Compound gear for the heaviest step of a small servo's train, one per servo, 60,000 a year. It turns on a fixed 1.0 mm steel pin at up to 263 rpm, greased, in damp air. Measure z up from the wheel's underside, in mm.

In: an 8-tooth pinion, module 0.3, 25 degrees, shift 0.3, on a pin 4.65 away, from z 0 to 2.55; ratio 2.875; 27 N at stall. Out: a 21-tooth wheel, module 0.35, shift -0.2, 5.075 away on the other side, from z 2.45 to 6.6; ratio 2.625; 59 N at stall.

A fixed boss ends at z -0.05 and another begins at z 6.7. Also from z 6.7, a wheel of 3.34 radius on the input's pin reaches over this gear. Parts may float 0.1 or so along their pins and must not touch.

With 59 N on eight small teeth, the pinion settles the material: PA6-GF30. The ratios give a 23-tooth wheel, 2.3 mm wide, and an 8-tooth pinion running to z 6.6. The rim between the pinion's roots and the bore is 0.58 mm.

The pinion's tips stand at a radius of 1.80 mm, and the neighbouring wheel reaches to 4.65 - 3.34 = 1.31 mm from this axis. If both gears floated toward each other they would rub. So above z 6.4 the tips step back to 1.21 mm, which still leaves 3.95 mm of full teeth in the output mesh.

The gear is injection moulded from a central gate, which fills the teeth evenly. The gate's place is then drilled and the bore reamed to 1.03 mm, for 0.03 mm of play on the pin. A lead-in at the lower end helps it onto the pin.

The model, in FreeCAD:

```python
"""Fourth gear. Its pinion's tips step back under the third gear's wheel."""

import math
import FreeCAD as App
import Part
from FreeCAD import Vector

PIN_LEAD_IN = 0.1
HEAD_H = 0.65
NOTCH_WALL = 0.45
STAGES = [
    # module, pinion's teeth, wheel's teeth, pinion's shift in modules, backlash, face width
    (0.2, 9, 21, 0.3, 0.03, 0.6),
    (0.2, 9, 33, 0.3, 0.03, 0.8),
    (0.2, 10, 32, 0.25, 0.03, 1.4),
    (0.3, 8, 23, 0.3, 0.025, 2.3),
    (0.35, 8, 21, 0.2, 0.02, 4.15),
]
PRESSURE_ANGLE, ADDENDUM, DEDENDUM, ROOT_GAP = 25, 0.95, 1.08, 0.035
WHEEL_GAP, TIP_GAP, THRUST_GAP, END_PLAY, BORE_PLAY = 0.15, 0.1, 0.05, 0.1, 0.03
CENTRES = [module * (pinion + wheel) / 2 for module, pinion, wheel, *_ in STAGES]
FACES = [face for *_, face in STAGES]
MOTOR_L = 12
STEP_Z = HEAD_H + NOTCH_WALL
MOTOR_Z = STEP_Z + THRUST_GAP
DECK_Z = MOTOR_Z + MOTOR_L
LONG_PIN_D = 1.0
SOCKET_FLOOR = 0.35
PIN_B_SEAT = 1.15
LONG_PIN_Z = DECK_Z + SOCKET_FLOOR
FIRST_Z = LONG_PIN_Z + PIN_B_SEAT + THRUST_GAP
SECOND_Z = FIRST_Z + FACES[0] + WHEEL_GAP + THRUST_GAP
FOURTH_Z = SECOND_Z + FACES[1] + WHEEL_GAP + THRUST_GAP
OUTPUT_Z = FOURTH_Z + FACES[3] + WHEEL_GAP
THIRD_Z = OUTPUT_Z + FACES[4] + END_PLAY
FOURTH_TEETH_TOP = THIRD_Z - 2 * THRUST_GAP - END_PLAY - TIP_GAP
UPPER_BEARING_Z = THIRD_Z
UP = Vector(0, 0, 1)


def polar(radius, angle):
    return Vector(radius * math.cos(math.radians(angle)), radius * math.sin(math.radians(angle)), 0)


def spline(points):
    curve = Part.BSplineCurve()
    curve.interpolate(points)
    return curve.toShape()


def tip_radius(stage):
    """Of that stage's wheel."""
    module, _, teeth, shift, *_ = STAGES[stage]
    return module * (teeth / 2 + ADDENDUM - shift)


def all_round(tooth, teeth, first=0):
    """The face inside a ring of teeth."""
    edges = [edge.rotated(Vector(), UP, first + k * 360 / teeth) for k in range(teeth) for edge in tooth]
    return Part.Face(Part.Wire(edges))


def gear_outline(module, teeth, shift, backlash, dedendum, first):
    """Involute spur teeth, the first one centred on the angle first; each root is one arc, tangent to both flanks."""
    alpha = math.radians(PRESSURE_ANGLE)
    pitch_r = module * teeth / 2
    base_r, tip_r, root_r = pitch_r * math.cos(alpha), pitch_r + module * (ADDENDUM + shift), pitch_r + module * shift - dedendum
    thickness = module * (math.pi / 2 + 2 * shift * math.tan(alpha)) - backlash / 2
    half_tooth = thickness / (2 * pitch_r) + math.tan(alpha) - alpha
    half_gap = math.pi / teeth - half_tooth

    def flank(roll, side):
        return polar(base_r * math.hypot(1, roll), side * math.degrees(half_tooth - roll + math.atan(roll)))

    def root_depth(roll):
        """The radius that a root arc reaches if it leaves the flank at that roll angle."""
        return base_r * (1 / math.cos(roll + half_gap) - math.tan(roll + half_gap) + roll)

    end = math.sqrt((tip_r / base_r) ** 2 - 1)
    start = min((end * k / 1000 for k in range(20, 1000)), key=lambda roll: abs(root_depth(roll) - root_r))
    rolls = [start + (end - start) * k / 5 for k in range(6)]
    next_tooth = App.Rotation(UP, 360 / teeth)
    tooth = [
        spline([flank(roll, -1) for roll in rolls]),
        Part.Arc(flank(end, -1), polar(tip_r, 0), flank(end, 1)).toShape(),
        spline([flank(roll, 1) for roll in reversed(rolls)]),
        Part.Arc(flank(start, 1), polar(root_r, 180 / teeth), next_tooth.multVec(flank(start, -1))).toShape(),
    ]
    return all_round(tooth, teeth, first)


def drive_way(stage):
    """The angle from a pinion to its wheel: only the second stage runs back toward the motor."""
    return 180 if stage == 1 else 0


def pinion_outline(stage):
    """A tooth lies on the line of centres."""
    module, teeth, _, shift, backlash, _ = STAGES[stage]
    return gear_outline(module, teeth, shift, backlash, module * DEDENDUM, drive_way(stage))


def wheel_outline(stage):
    """A gap lies on the line of centres."""
    module, _, teeth, shift, backlash, _ = STAGES[stage]
    return gear_outline(module, teeth, -shift, backlash, module * ADDENDUM + ROOT_GAP, drive_way(stage) + 180 + 180 / teeth)


def compound_gear(stage, length, pin_d):
    """The wheel of that stage at z = 0 and the next stage's pinion, on a reamed bore."""
    wheel_h = FACES[stage]
    bore_r = (pin_d + BORE_PLAY) / 2
    wheel = wheel_outline(stage).extrude(UP * wheel_h)
    pinion = pinion_outline(stage + 1).translated(UP * wheel_h).extrude(UP * (length - wheel_h))
    gear = wheel.fuse(pinion).removeSplitter()
    gear = gear.cut(Part.makeCylinder(bore_r, length))
    return gear.cut(Part.makeCone(bore_r + PIN_LEAD_IN, bore_r, PIN_LEAD_IN))


def tip_relief(z, stage):
    """What a pinion gives up above z, where that stage's wheel reaches over from the pin that lies CENTRES[3] away."""
    base = Vector(0, 0, z)
    outer = Part.makeCylinder(CENTRES[3], FACES[stage], base)
    inner = Part.makeCylinder(CENTRES[3] - tip_radius(stage) - TIP_GAP, FACES[stage], base)
    return outer.cut(inner)


gear = compound_gear(3, UPPER_BEARING_Z - END_PLAY - FOURTH_Z, LONG_PIN_D)
gear = gear.cut(tip_relief(FOURTH_TEETH_TOP - FOURTH_Z, 2))

result = gear.removeSplitter()
Part.show(result)
```
